Two braces stiffen the long, thin nose of a racing robot. Please design the right one; the left is its mirror image. 200 of each a year, used indoors.

Take the front screw's axis as datum, x rearward and y outboard. The front support is a flat plastic seat, 6.4 mm wide and open to the rear, with an M3 screw at its centre. The rear support is a hexagonal post, 4.7 across flats with an M3 thread, at x = 90.5, y = 20.1. Both bearing faces are 7 mm above the circuit board. The screws get 0.1 N·m.

The brace carries 4 N, pull or push. Inboard of it stand a battery with its corner at x = 79.7, y = 15.1, and a plug with its corner at x = 74.7, y = 14.0. Outboard, a 6.3 mm capacitor stands at x = 88.8, y = 27.6, 7.7 mm high.

A straight bar 5.2 mm wide would just touch both the battery and the plug. So the arm runs straight back from the nose, then swings out in an S-curve with radii of 45 and 42 mm. That clears the battery by 1.0 mm and the plug by 0.4 mm.

The curve puts the arm up to 8.3 mm off the line between its screws. At 5.2 mm wide and 2.5 mm thick, 4 N then bends it with 4 × 8.3 / 11.3 = 3 MPa, which is little for acetal. It is laser-cut from sheet, then countersunk at both holes with a 90° tool, and its flat underside bears on both supports.

The eyes are 6 mm, to fit the front seat. A full countersink for an M3 head, 5.5 mm, would leave a rim of 0.25 mm. I stop at 4.6 mm and let the heads stand 0.85 mm proud. The screw's pull of about 167 N on 8.6 mm² of seat is 19 MPa.

The part in CadQuery (millimetres):

```python
"""Arm. Straight from the nose, then an S-curve out to the post. This is the right arm; its underside is flat, and bears on post and housing.

The origin is not the front screw: its axis is at x = -123.2, y = 7.4 here. z = 0 is the arm's underside."""

import math
import cadquery as cq

SIDES = (1, -1)  # right, left
BOARD_HOLE_D = 3.2
POST_X, POST_Y = -32.7, 27.5
NOSE_SCREW_X, NOSE_SCREW_Y = -123.2, 7.4
ARM_W, ARM_T, ARM_EYE_D, ARM_EYE_BLEND = 5.2, 2.5, 6, 15
ARM_SINK_D = 4.6
ARM_KNEES, ARM_BEND_RS = (-76.7, -45.7), (45, 42)


def both_sides(x, y):
    return [(x, side * y) for side in SIDES]


POSTS = both_sides(POST_X, POST_Y)
NOSE_SCREWS = both_sides(NOSE_SCREW_X, NOSE_SCREW_Y)

eyes = [NOSE_SCREWS[0], POSTS[0]]
bend = math.atan2(POST_Y - NOSE_SCREW_Y, ARM_KNEES[1] - ARM_KNEES[0])


def bend_ends(offset):
    """Ends of both bends, from nose to post, on a line offset to the left of the arm's middle."""
    x1 = ARM_KNEES[0] - ARM_BEND_RS[0] * math.tan(bend / 2)
    y1 = NOSE_SCREW_Y + ARM_BEND_RS[0]
    r1 = ARM_BEND_RS[0] - offset
    x2 = ARM_KNEES[1] + ARM_BEND_RS[1] * math.tan(bend / 2)
    y2 = POST_Y - ARM_BEND_RS[1]
    r2 = ARM_BEND_RS[1] + offset
    return [
        (x1, y1 - r1),
        (x1 + r1 * math.sin(bend), y1 - r1 * math.cos(bend)),
        (x2 - r2 * math.sin(bend), y2 + r2 * math.cos(bend)),
        (x2, y2 + r2),
    ]


low = bend_ends(-ARM_W / 2)
high = bend_ends(ARM_W / 2)
strip = (
    cq.Workplane("XY")
    .moveTo(NOSE_SCREW_X, NOSE_SCREW_Y - ARM_W / 2)
    .lineTo(*low[0])
    .tangentArcPoint(low[1], relative=False)
    .lineTo(*low[2])
    .tangentArcPoint(low[3], relative=False)
    .lineTo(POST_X, POST_Y - ARM_W / 2)
    .lineTo(POST_X, POST_Y + ARM_W / 2)
    .lineTo(*high[3])
    .tangentArcPoint(high[2], relative=False)
    .lineTo(*high[1])
    .tangentArcPoint(high[0], relative=False)
    .lineTo(NOSE_SCREW_X, NOSE_SCREW_Y + ARM_W / 2)
    .close()
)


def is_neck(v):
    return any(abs(math.dist((v.X, v.Y), eye) - ARM_EYE_D / 2) < 0.01 and abs(v.Y - eye[1]) > 1 for eye in eyes)


outline = (
    cq.Sketch()
    .face(strip.val())
    .push(eyes)
    .circle(ARM_EYE_D / 2)
    .reset()
    .clean()
    .vertices()
    .filter(is_neck)
    .fillet(ARM_EYE_BLEND)
    .reset()
)

arm = (
    cq.Workplane("XY")
    .placeSketch(outline)
    .extrude(ARM_T)
    .faces(">Z")
    .workplane(origin=(0, 0, 0))
    .pushPoints(eyes)
    .cskHole(BOARD_HOLE_D, ARM_SINK_D, 90)
)

result = arm
```
